A touch panel is screwed up against the underside of a delivery robot's plastic lid and shows through an opening. Guests set drinks down beside it. Something must close the joint between glass and lid without pressing hard on the glass.

- Lid opening: 232 × 136 mm with 2 mm corners.
- Glass: 246 × 154 mm with 4 mm corners, centred on the opening.
- Gap between glass and lid when screwed up: 0.7 mm.
- Screw bosses stand on the lid above and below the glass, leaving 163.7 mm between them.
- It must stay in place on the lid while the panel is offered up from below.
- The border of the glass should not show.
- Yearly need: 1,500.

The gasket is soft closed-cell foam, which suits a 0.7 mm gap under glass; open-cell foam would let a spilt drink soak through. A 1 mm sheet with 0.05 mm of adhesive on it is squeezed by 35 %, enough to close the joint while the panel's screws stay lightly loaded.

The outline follows the glass, 246 × 154 mm, and clears the screw bosses. That gives a sealing band against the lid 7 mm wide at the sides and 9 mm wide above and below.

The window is 225 × 130 mm, smaller than the lid's opening by 3.5 mm at each side and 3 mm above and below. The black foam therefore shows as a narrow even frame and covers the border of the glass.

It is cut in one piece on a steel-rule die, so there is no joint at the corners to leak. Adhesive on its upper face holds it to the lid while the panel goes in. Plain self-adhesive sheet will not do: the frame that shows in the opening, 3.5 mm wide at the sides and 3 mm above and below, would lie sticky side up and catch dirt. The adhesive is therefore a film 0.05 mm thick with its own window of 234 × 138 mm, laid on the foam before the gasket is cut. It then ends 1 mm outside the opening and still bonds a band 6 mm wide at the sides and 8 mm above and below. The program draws the foam alone; a comment there gives the film and its window.

The part in OpenSCAD (millimetres):

```openscad
// Screen gasket.

$fn = 96;

SCREEN_W = 232;
SCREEN_H = 136;
THICKNESS = 1;
eps = 0.01;

module pane(w, h, r) {
    offset(r = r)
        square([w - 2 * r, h - 2 * r], center = true);
}

// Soft black closed-cell foam. The face at z = 0 goes to the lid; its adhesive film, 0.05 thick and not drawn, has a window of 234 x 138
difference() {
    linear_extrude(THICKNESS)
        pane(SCREEN_W + 14, SCREEN_H + 18, 4);
    translate([0, 0, -eps])
        linear_extrude(THICKNESS + 2 * eps)
            pane(SCREEN_W - 7, SCREEN_H - 6, 1);
}
```
